Design the mount between a lidar and the roof of a delivery robot. Each robot has two lidars, one turned differently from the other, and we want one design for both: twenty a year.

The lidar weighs 0.83 kg. It is 103.3 mm across and 71.7 mm high, with a 1/4-20 thread in the middle of its base. Two 4 mm holes, 5.5 mm deep, lie opposite each other on an 88.9 mm circle and fix its angle.

The roof has four M4 threaded standoffs on a rectangle of 116 x 60 mm, centred under the lidar. Their tops are 6.5 mm above the roof sheet and 78.5 mm below a deck. Seen from above and counted anticlockwise from the 116 mm direction, the line through the two holes lies at 20° on one lidar and at 130° on the other.

It is out in the rain, and kerbs jolt it at up to 5 g.

Height decides this part. Between standoffs and deck there are 78.5 - 71.7 = 6.8 mm for the plate and for air above the lidar. A flat 2 mm sheet leaves 4.8 mm. A jolt loads it with only 0.83 x 9.81 x 5 = 41 N, so it needs no folds.

I make it from 5052, laser cut, tumbled so that the edges are safe to handle, and anodised against rain. It measures 136 x 110 mm, so the lidar's whole base is supported and 7.75 mm of metal lies outside the holes of the standoff screws. These have 4.5 mm holes and stand clear of the lidar, so a key reaches them from above.

The middle hole is 6.6 mm. The lidar's screw comes from below, where its 3.35 mm head fits above the roof.

Two pairs of 3 mm holes take pressed-in pins, one pair at 20° and one at 130°. Only the pair that is wanted gets pins, so one plate serves both places. Pins that are 3 mm thick all along have 1 mm of play in the lidar's 4 mm holes, and let it turn 0.64° either way. So I have stepped pins turned from stainless steel, 3 mm in the plate and 3.8 mm over the 4 mm that stand above it, which leaves 0.13° either way.

CAD program (FreeCAD, mm):

```python
"""Lidar plate."""

import math
import FreeCAD as App
import Part
from FreeCAD import Vector

SHEET = 2  # thickness of the plate and radius of its corners
LIDAR_PIN_PITCH = 88.9
LIDAR_PIN = (3, 6)  # thickness in the plate and whole length; above the plate the pin is 3.8 thick
LIDAR_TURNS = (20, 130)  # angles of the two pairs of pin holes, anticlockwise from the 116 mm direction
LIDAR_PLATE = (136, 110)
LIDAR_SCREWS = (116, 60)
CLEAR = {3: 3.4, 4: 4.5, 5: 5.5, 6: 6.6, 8: 9}
SIDES = (1, -1)


def grid(width, length, x=0, y=0):
    return [(x + i * width / 2, y + j * length / 2) for i in SIDES for j in SIDES]


def polar(radius, angle, y=0):
    return radius * math.cos(math.radians(angle)), y + radius * math.sin(math.radians(angle))


def ring(pcd, count, start=0, y=0):
    return [polar(pcd / 2, start + 360 * k / count, y) for k in range(count)]


def drill(shape, t, holes, hole_d):
    return shape.cut([Part.makeCylinder(hole_d / 2, t + 2, Vector(x, y, -1)) for x, y in holes])


def make_flat(width, length, t, corner=0, holes=(), hole_d=0):
    """A plain cut piece of sheet, cloth or foam that lies on z = 0."""
    flat = Part.makeBox(width, length, t, Vector(-width / 2, -length / 2, 0))
    if corner:
        flat = flat.makeFillet(corner, [e for e in flat.Edges if e.BoundBox.ZLength > t / 2])
    if holes:
        flat = drill(flat, t, holes, hole_d)
    return flat


plate = make_flat(*LIDAR_PLATE, SHEET, SHEET, grid(*LIDAR_SCREWS), CLEAR[4])
plate = drill(plate, SHEET, [(0, 0)], CLEAR[6])
pins = [p for turn in LIDAR_TURNS for p in ring(LIDAR_PIN_PITCH, 2, turn)]
plate = drill(plate, SHEET, pins, LIDAR_PIN[0])

result = plate
Part.show(result)
```
